We need 20,000 rings a year to seal the piston of a small air cylinder against its honed 25 mm bore, with pressure of up to 1.0 MPa, 1.5 MPa at proof, from either side in turn. The piston is 24.88 mm in diameter, with a groove 3.3 mm wide and a root diameter of 17.5 mm; it moves at up to 500 mm/s, greased, at up to 45 °C. It has to start when the air pulls with only 19 N, so this ring may drag by no more than 16 N.

One ring has to seal both ways, so its section is symmetrical. Drag decides the shape: a broad band pressed on the bore would take much of the 19 N, so the free ring ends in a crown 0.3 mm wide, with 0.3 mm of squeeze a side. I estimate 75 N of contact force; greased, at a friction of 0.1 to 0.2, that drags 7.5 to 15 N. Dry it would be worse, so a start test is needed.

Below the crown the ring widens like a roof to 2.9 mm at 22.4 mm diameter, then runs straight to the root. This solid foot has 0.4 mm of room in the groove, and the flanks keep it upright when pressure reverses. The section fills 9.7 of the 12.4 mm² between the groove's root and the bore, leaving space for squeezed rubber and grease.

It is moulded in nitrile of 70 Shore A, for which the 75 N is reckoned; a harder one would drag more. The mould parts on the roof at 24.4 mm diameter, 0.5 mm beside the crown, so no flash runs on the bore. Any nearer it might, as the squeezed crown spreads to as much as 0.8 mm. The soft ring springs out of the 0.6 mm undercut that this leaves.

The part in build123d (millimetres):

```python
"""Piston seal. Double-acting ring: a solid foot that the groove's flanks keep upright, and a steep roof whose narrow crown is the spring."""

from build123d import *

BORE = 25
SEAL_ROOT = 17.5
SEAL_W, SEAL_CROWN, SEAL_SQUEEZE, SEAL_SHOULDER_D = 2.9, 0.3, 0.3, 22.4
SEAL_WIDTHS = [(SEAL_ROOT, SEAL_W), (SEAL_SHOULDER_D, SEAL_W), (BORE + 2 * SEAL_SQUEEZE, SEAL_CROWN)]  # (diameter, width)


def half_section(*outline):
    """The face to revolve about Z."""
    with BuildSketch(Plane.XZ) as section:
        Polygon(*[(d / 2, z) for d, z in outline], align=None)
    return section.sketch


with BuildPart() as seal:
    revolve(half_section(*[(d, -w / 2) for d, w in SEAL_WIDTHS], *[(d, w / 2) for d, w in SEAL_WIDTHS[::-1]]))

result = seal.part
```
